The code disc of an optical encoder must run true on a motor shaft at up to 4500 rpm. This part carries it. All distances are from the rear face of the rear bearing's inner ring (12 mm bore, 17.1 mm outside).

- Shaft end: a ground stub, 8.99 mm diameter, that ends at 9.0 mm and is tapped M3, with a 60° centre 4 mm across at its mouth.
- The same fastening must clamp the inner ring, against 98 N of thrust.
- Glass disc: 32 mm outside, 11 mm bore, 1 mm thick, front face at 10.55 mm.
- Ring magnet: 12 x 8 x 2 mm, rear face at 17.55 mm. A board follows at 18.55 mm.
- Around the part: a 16.5 mm hole from 4.0 to 6.6 mm, then a board whose edge lies 8.6 mm from the axis, from 7.5 to 8.6 mm.
- It must come off for service without any pull on the glass.
- Up to 100 °C; 20,000 a year.

Everything on this part is round and has to share one axis, so it is turned from aluminium bar. The disc's seat is cut first, and the 9 mm bore then with that seat running true.

The front is 15 mm across. It passes the 16.5 mm hole and presses on the bearing's inner ring. The bore is 9.5 mm deep while the stub ends at 9.0, so an M3 screw through the web pulls the hub against the ring, not the shaft.

An 18 mm flange supports the glass at 10.55 mm. The disc's seat is 10.7 mm for an 11 mm bore. That leaves 0.15 mm all round for elastic adhesive, since aluminium grows more than glass and would crack it. The seat alone therefore lets the glass sit up to 0.15 mm off the axis. So the hub is turned on its 9 mm bore under a microscope, and the disc is moved until its pattern runs true and held there while the adhesive sets. The magnet's seat is 7.8 mm.

The 3 mm web has an M4 thread, which the M3 screw passes freely. For service, an M4 screw in it pushes on the cone of the shaft's centre and draws the hub off.

The part in build123d (millimetres):

```python
"""Disc hub."""

from build123d import *

FLANGE_T = 7
BODY_L = 72.5
HOUSING_L = 32
Z_BODY = FLANGE_T
Z_HOUSING = Z_BODY + BODY_L
Z_BRACKET = Z_HOUSING + HOUSING_L
REAR_BEARING = (12, 28, 8, 17.1)
BRACKET_LIP = 2
Z_REAR_BEARING = Z_BRACKET + BRACKET_LIP
Z_RETAINER = Z_REAR_BEARING + REAR_BEARING[2]
RETAINER_NIP = 0.15  # the outer ring stands this far out of its seat, so that the retainer clamps it at any width of the bearing
Z_BASE = Z_RETAINER - RETAINER_NIP
BEDDING = 0.15
BASE_ROOM = 4.2
BASE_FLOOR = 2.5
BASE_TOP = BASE_ROOM + BASE_FLOOR
PAD_H = 0.5
POST_H = 12
SHIM_T = 0.5  # chosen from 0.1 to 0.9 for each motor, to set the optical gap once the disc is on
Z_DETECTOR = Z_BASE + BASE_TOP + PAD_H + SHIM_T
DETECTOR_T = 1
ARRAY_T = 1.2
GRATING_T = 0.5
OPTICAL_GAP = 0.3
Z_CODE_DISC = Z_DETECTOR + DETECTOR_T + ARRAY_T + GRATING_T + OPTICAL_GAP
CODE_DISC_BORE = 11
Z_MAIN_BOARD = Z_BASE + BASE_TOP + POST_H
STUB_D = 9
Z_DISC_HUB = Z_RETAINER
DISC_HUB_WEB, JACK_THREAD = (9.5, 12.5), 4  # from and to; an M4 screw in the web draws the hub off
COUNT_MAGNET, COUNT_MAGNET_GLUE = (12, 8, 2), 0.1  # outside, bore, width
DISC_HUB_L = Z_MAIN_BOARD - 1 - Z_DISC_HUB


def figure(points):
    """A closed outline through (u, v) points; a third number rounds that corner."""
    area = sum(a[0] * b[1] - b[0] * a[1] for a, b in zip(points, [*points[1:], points[0]]))
    with BuildSketch() as sketch:
        Polygon(*[p[:2] for p in (points if area > 0 else points[::-1])], align=None)
        for u, v, radius in (p for p in points if len(p) > 2):
            fillet(sketch.vertices().sort_by_distance((u, v, 0))[0], radius)
    return sketch.sketch


def turned(points, mode=Mode.ADD, at=(0, 0, 0), along=(0, 0, 1)):
    """Revolves an (r, z) outline into the piece that is being built, or out of it."""
    revolve(Plane(at, z_dir=along).location * Rot(90, 0, 0) * figure(points), Axis(at, along), mode=mode)


DISC_SEAT, MAGNET_SEAT = Z_CODE_DISC - Z_DISC_HUB, DISC_HUB_L - COUNT_MAGNET[2]
DISC_HUB_D, DISC_FLANGE_D, DISC_FLANGE_T, HEAD_ROOM_D = 15, 18, 1.5, 6
DISC_SEAT_R, MAGNET_SEAT_R = CODE_DISC_BORE / 2 - BEDDING, COUNT_MAGNET[1] / 2 - COUNT_MAGNET_GLUE
DISC_HUB_FRONT = [(DISC_HUB_D / 2 - 0.3, 0), (DISC_HUB_D / 2, 0.3), (DISC_HUB_D / 2, DISC_SEAT - DISC_FLANGE_T, 0.2), (DISC_FLANGE_D / 2, DISC_SEAT - DISC_FLANGE_T)]
DISC_HUB_REAR = [(MAGNET_SEAT_R - 0.3, DISC_HUB_L), (MAGNET_SEAT_R, DISC_HUB_L - 0.3), (MAGNET_SEAT_R, MAGNET_SEAT, 0.2),
                 (DISC_SEAT_R - 0.3, MAGNET_SEAT), (DISC_SEAT_R, MAGNET_SEAT - 0.3), (DISC_SEAT_R, DISC_SEAT, 0.2), (DISC_FLANGE_D / 2, DISC_SEAT)]
DISC_HUB_BORE = [(STUB_D / 2 + 0.3, 0), (STUB_D / 2, 0.3), (STUB_D / 2, DISC_HUB_WEB[0], 0.2), (JACK_THREAD / 2, DISC_HUB_WEB[0])]

with BuildPart() as hub:
    turned([*DISC_HUB_FRONT, *DISC_HUB_REAR[::-1], (HEAD_ROOM_D / 2, DISC_HUB_L), (HEAD_ROOM_D / 2, DISC_HUB_WEB[1]), (JACK_THREAD / 2, DISC_HUB_WEB[1]), *DISC_HUB_BORE[::-1]])

result = hub.part
```
